A valve's drive has an air cylinder on each flank of its housing. Design that cylinder, closed at its outer end; 600 a year.

Lengths run outward from the flank, the rest from the bore's axis.

- Housing: a pilot 62.94 mm across and 3 mm high; four tapped M5 holes, 9 mm deep, on a 58 mm square.
- Piston: for a 63 mm bore, with an O-ring that measures 64 mm outside when free. Its outer face moves between 53.9 and 94 mm.
- Buffer: a rubber ring, 44 mm bore, 64.5 mm outside, 3 mm thick, snapped in with its face at 94 mm.
- Air elbow: M5, pointing down, seated 33 mm below the axis at 105 mm. Air must reach the piston while it rests on the buffer.
- Pressure: up to 7 bar, 2.18 kN on the end.
- Room: 130 mm outward, 38 mm from the axis up, down, forward and back.
- Room air, up to 60 °C.

Tube, end and base are one piece of 6061 aluminium, so, apart from the port, air can leave only past the piston. It is turned, honed and black anodised, with the base and port milled.

- **Wall:** 2.5 mm, and 1.75 mm at the buffer's groove. There 7 bar gives 0.7 × 64.5 / (2 × 1.75) = 13 MPa, far below yield.
- **Groove:** 64.5 mm across, from 94 to 97 mm. It holds the buffer and lets the hone run out.
- **Well:** a 32 mm pocket goes on to 109 mm. The M5 port opens into it, so air arrives through the buffer's hole, and the piston's seal never crosses a drilling.
- **Mouth:** a 1 mm chamfer opens it to 65 mm, which takes in the 64 mm O-ring without cutting it.
- **Base:** 70 mm square and 18 mm thick. Its corners carry the four screws, whose heads clear the 68 mm tube by 2.8 mm.
- **Port:** a 12 mm spot face seats the elbow.

The part in OpenSCAD (millimetres):

```openscad
// Cylinder.

$fn = 192;
eps = 0.01;

CYL_D = 68;
CYL_L = 114;
BASE_W = 70;
BASE_T = 18;
BASE_PITCH = 58;
CYL_PORT = 105;
PORT_FLAT = 33;
PORT_SPOT = 12;
CYL_BORE = 63;
CYL_DEPTH = 97;
CYL_WELL = [32, 109];  // the well leads the air behind the piston
BUFFER = [44, 64.5, 3];  // bore, outside and thickness; it snaps into the hone's run-out
PORT_TAP = [5, 8, 20];
CORE = 4.2;  // tap drill
BASE_HOLE = 5.5;
CHAMFER = 1;


// Feature: a round boss or bore between two levels.
module disc(d, z0, z1) {
    translate([0, 0, z0])
        cylinder(d = d, h = z1 - z0);
}

// Feature: a blind tapped hole down from the origin.
module tapped(size, thread, drilled) {
    disc(CORE, -drilled, 0);
    disc(size, -thread, eps);
}

difference() {
    union() {
        translate([-BASE_W / 2, -BASE_W / 2, 0])
            cube([BASE_W, BASE_W, BASE_T]);
        hull() {
            disc(CYL_D, 0, CYL_L - CHAMFER);
            disc(CYL_D - 2 * CHAMFER, 0, CYL_L);
        }
    }

    disc(CYL_BORE, -eps, CYL_DEPTH);
    disc(BUFFER[1], CYL_DEPTH - BUFFER[2], CYL_DEPTH);
    disc(CYL_WELL[0], -eps, CYL_WELL[1]);

    // chamfer at the mouth of the bore
    translate([0, 0, -eps])
        cylinder(r1 = CYL_BORE / 2 + CHAMFER + eps, r2 = CYL_BORE / 2, h = CHAMFER + eps);

    for (x = [-1, 1], y = [-1, 1])
        translate([x * BASE_PITCH / 2, y * BASE_PITCH / 2, 0])
            disc(BASE_HOLE, -eps, BASE_T + eps);

    translate([0, -PORT_FLAT, CYL_PORT])
        rotate([90, 0, 0]) {
            disc(PORT_SPOT, 0, 2);
            tapped(PORT_TAP[0], PORT_TAP[1], PORT_TAP[2]);  // M5 air port
        }
}
```
